The dust bin of a floor robot must hold 240 ml before its filter, show how full it is, and bear 2.5 kPa of suction; 60,000 are needed a year. From the robot's centre and the floor, it stands on a tank at height 35 in a bay of x ±77.6, between a soft inlet lip that reaches 62.5 behind when free, round a port of 60 × 16 at height 52, and a latch at 144; on its left a 4 mm foam seal, inclined 10° to the sliding direction, surrounds an outlet from 68 to 106 behind and height 50 to 62.5. It takes a mesh and filter 13 thick together, a silicone flap whose legs stand at x 34 to 38 against the front wall, two tank clips at the sides, 118 behind and height 46, and a lid with four barbs at x ±52, front and rear, at height 55.8.

The user should see the dust, so the bin is clear ABS, injection moulded as an open tub with walls of 1.8. Suction bends the floor most: 0.6 × 0.0025 × 78² / 1.8² = 2.8 MPa, which is low.

The tub is 149 × 81.5 and 30.8 high. With the mesh at x 50, the dust side holds 122.7 × 77.9 × 29 = 277 ml up to the rim, less a little for the guides.

The left wall follows the seal's 10°. It therefore meets the foam only in about the last 7 mm of travel and does not scrape it.

Ribs beside the walls hold mesh and filter in a slot of 13.3, and channels at the front take the flap's legs. Inside corners are rounded by at least 0.9 so that dust falls out, but those that seat the filter and the flap stay square. Grooves in the sides take the tank's clips, and pads at the rim take the lid's barbs.

The model, in CadQuery:

```python
"""Bin."""

import cadquery as cq
from math import radians, tan

SIDES = (1, -1)  # left, right
WALL = 2
DRAFT = 1
DEEP_DRAFT = 0.6
BLOCK_DRAFT = 0.55
SNAP_W = 10.4  # width of the grooves for the tank's clips
FAR = 200
ROLLER_Z = 20
PORT, PORT_Z = (60, 16), 32
PORT_R = 2
MOP_SNAP_AT = (63.2, 118)
LID_TOP = 35
BIN_X, BIN_Y, BIN_TOP, BIN_R, BIN_WALL = 74.5, (61.5, 143), 65.8, 3, 1.8
BIN_RIM = 0.3
BIN_SNAP_X = 52
BIN_SNAP_Z = 55.8
BIN_CLIP_Z, WEDGE, WEDGE_Y = 46, 10, 110  # the outlet lies in a wedge, which closes on its seal in the last 7 of the way
FLAP_X = 32.6
FLAP_Z = (41.5, 61, 63.6)
FLAP_SLOT = (38, 2.4)
SCREEN_X = (50, 52)
FILTER_X = (52, 63)
OUTLET_Y, OUTLET_Z = (68, 106), (50, 62.5)

BIN_MIDDLE = sum(BIN_Y) / 2
BIN_FLOOR = LID_TOP + BIN_WALL
CATCH_Y = (BIN_Y[1] - BIN_Y[0]) / 2 + BIN_RIM + 1  # from the bin's middle
CLIP_X = BIN_X + 0.2
GUIDE_X = (SCREEN_X[0] - 1.1, FILTER_X[1] + 1.1)


def bin_corners(inset=0):
    """The bin's plan about its middle, with the wedge on its left side."""
    x, half = BIN_X - inset, (BIN_Y[1] - BIN_Y[0]) / 2 - inset
    kink = WEDGE_Y - BIN_MIDDLE + inset * tan(radians(WEDGE / 2))
    return [(-x, -half), (x - (kink + half) * tan(radians(WEDGE)), -half), (x, kink), (x, half), (-x, half)]


def bin_body(inset=0):
    """Drawn at its top, from where it narrows down to the floor."""
    height = BIN_TOP - LID_TOP - inset
    inset_top = inset - height * tan(radians(DEEP_DRAFT))
    corners = bin_corners(inset_top)
    plan = cq.Sketch().polygon(corners + corners[:1]).vertices("<Y or >Y").fillet(BIN_R - inset_top)
    return (
        cq.Workplane("XY")
        .placeSketch(plan)
        .extrude(-height, taper=DEEP_DRAFT)
        .translate((0, BIN_MIDDLE, BIN_TOP))
    )


def bin_room():
    """Its floor is rounded all round, but for the seats of the cassette and of the flap's legs."""
    room = bin_body(BIN_WALL).faces("<Z").edges().fillet(BIN_WALL / 2)
    cassette_seat = (
        cq.Workplane("XY", origin=(sum(GUIDE_X) / 2, 0, BIN_FLOOR))
        .rect(GUIDE_X[1] - GUIDE_X[0], 2 * FAR)
        .extrude(WALL)
    )
    x = (FLAP_X + 0.5, FLAP_SLOT[0] + 0.8)
    flap_seats = (
        cq.Workplane("XY", origin=(0, BIN_MIDDLE / 2, BIN_FLOOR))
        .pushPoints([(s * sum(x) / 2, 0) for s in SIDES])
        .rect(x[1] - x[0], BIN_MIDDLE)
        .extrude(WALL)
    )
    return room.union(cassette_seat).union(flap_seats).intersect(bin_body(BIN_WALL))


def flap_slots():
    """The room of the flap's two legs, against the bin's front wall."""
    (span, depth), wall = FLAP_SLOT, BIN_Y[0] + BIN_WALL
    height = FLAP_Z[2] - BIN_FLOOR
    widening = 2 * height * tan(radians(BLOCK_DRAFT))
    return (
        cq.Workplane("XY", origin=(0, wall + (depth - 1) / 2, FLAP_Z[2]))
        .pushPoints([(s * (FLAP_X + 1 + span) / 2, 0) for s in SIDES])
        .rect(span - FLAP_X - 1 + widening, depth + 1 + widening)
        .extrude(-height, taper=BLOCK_DRAFT)
    )


def round_edges(part, points, radius):
    """Fillets the edges whose middles lie nearest to the points."""
    edges = [part.edges(cq.selectors.NearestToPointSelector(p)).val() for p in points]
    return part.newObject(edges).fillet(radius)


# pads for the lid's barbs, each between two cheeks
pads = (
    cq.Workplane("XY", origin=(0, BIN_MIDDLE, BIN_TOP))
    .rarray(2 * BIN_SNAP_X, 2 * (CATCH_Y - 0.85), 2, 2)
    .rect(11.6, 1.5)
    .extrude(BIN_SNAP_Z - BIN_TOP, taper=BLOCK_DRAFT)
)
cheeks = (
    cq.Workplane("XY", origin=(0, BIN_MIDDLE, BIN_TOP))
    .pushPoints([(s * BIN_SNAP_X + t * 6, u * (CATCH_Y - 0.3)) for s in SIDES for t in SIDES for u in SIDES])
    .rect(1.4, 2.6)
    .extrude(-3, taper=DRAFT)
)
dust_bin = bin_body().union(pads).union(cheeks).cut(bin_room())

# guides of screen and filter
cassette_guides = (
    cq.Workplane("XY", origin=(0, 0, LID_TOP + 1))
    .pushPoints([(x, y) for x in GUIDE_X for y in (BIN_Y[0] + 3.5, BIN_Y[1] - 3.5)])
    .rect(1.9, 5)
    .extrude(BIN_TOP - 10 - LID_TOP - 1, taper=BLOCK_DRAFT)
)
dust_bin = dust_bin.union(cassette_guides)

# guides of the flap
guide_depth = BIN_WALL + FLAP_SLOT[1] + 0.6
flap_guides = (
    cq.Workplane("XY", origin=(0, BIN_Y[0] + 1 + guide_depth / 2, LID_TOP + 1))
    .pushPoints([(s * (FLAP_SLOT[0] - 0.7), 0) for s in SIDES])
    .rect(4.6, guide_depth)
    .extrude(FLAP_Z[1] - 2 - LID_TOP - 1, taper=BLOCK_DRAFT)
    .cut(flap_slots())
)
dust_bin = dust_bin.union(flap_guides)

# the guides' corners with the walls; those at the slots stay square
front, back = BIN_Y[0] + BIN_WALL, BIN_Y[1] - BIN_WALL
guide_corners = [
    (FLAP_SLOT[0] + 1.5, front, 48),
    (-FLAP_SLOT[0] - 1.5, front, 48),
    (GUIDE_X[0] - 0.9, front, 47),
    (GUIDE_X[0] - 0.9, back, 47),
    (GUIDE_X[1] + 0.9, back, 47),
]
dust_bin = round_edges(dust_bin, guide_corners, BIN_WALL / 2)

# grooves for the clips of the tank, each with a pad behind it
clip_pads = (
    cq.Workplane("XY", origin=(0, MOP_SNAP_AT[1], LID_TOP + 1))
    .pushPoints([(s * (CLIP_X - 2), 0) for s in SIDES])
    .rect(2, 14)
    .extrude(BIN_CLIP_Z + 5.5 - LID_TOP - 1, taper=BLOCK_DRAFT)
)
clip_grooves = (
    cq.Workplane("XY", origin=(0, MOP_SNAP_AT[1], BIN_CLIP_Z))
    .pushPoints([(s * (CLIP_X - 0.05), 0) for s in SIDES])
    .rect(2.1, SNAP_W)
    .extrude(4)
)
dust_bin = dust_bin.union(clip_pads).cut(clip_grooves)
dust_bin = round_edges(dust_bin, [(s * (CLIP_X - 3), MOP_SNAP_AT[1], BIN_FLOOR) for s in SIDES], BIN_WALL / 2)

port = (
    cq.Workplane("XZ", origin=(0, BIN_Y[0] - 1, ROLLER_Z + PORT_Z))
    .rect(PORT[0] - 2 * PORT_R, PORT[1] - 2 * PORT_R)
    .offset2D(PORT_R)
    .extrude(-3.5, taper=DRAFT)
)
outlet = (
    cq.Workplane("YZ", origin=(BIN_X + 1, sum(OUTLET_Y) / 2, sum(OUTLET_Z) / 2))
    .rect(OUTLET_Y[1] - OUTLET_Y[0] - 2 * PORT_R, OUTLET_Z[1] - OUTLET_Z[0] - 2 * PORT_R)
    .offset2D(PORT_R)
    .extrude(FILTER_X[1] - BIN_X, taper=DRAFT)
)

result = dust_bin.cut(port).cut(outlet)
```
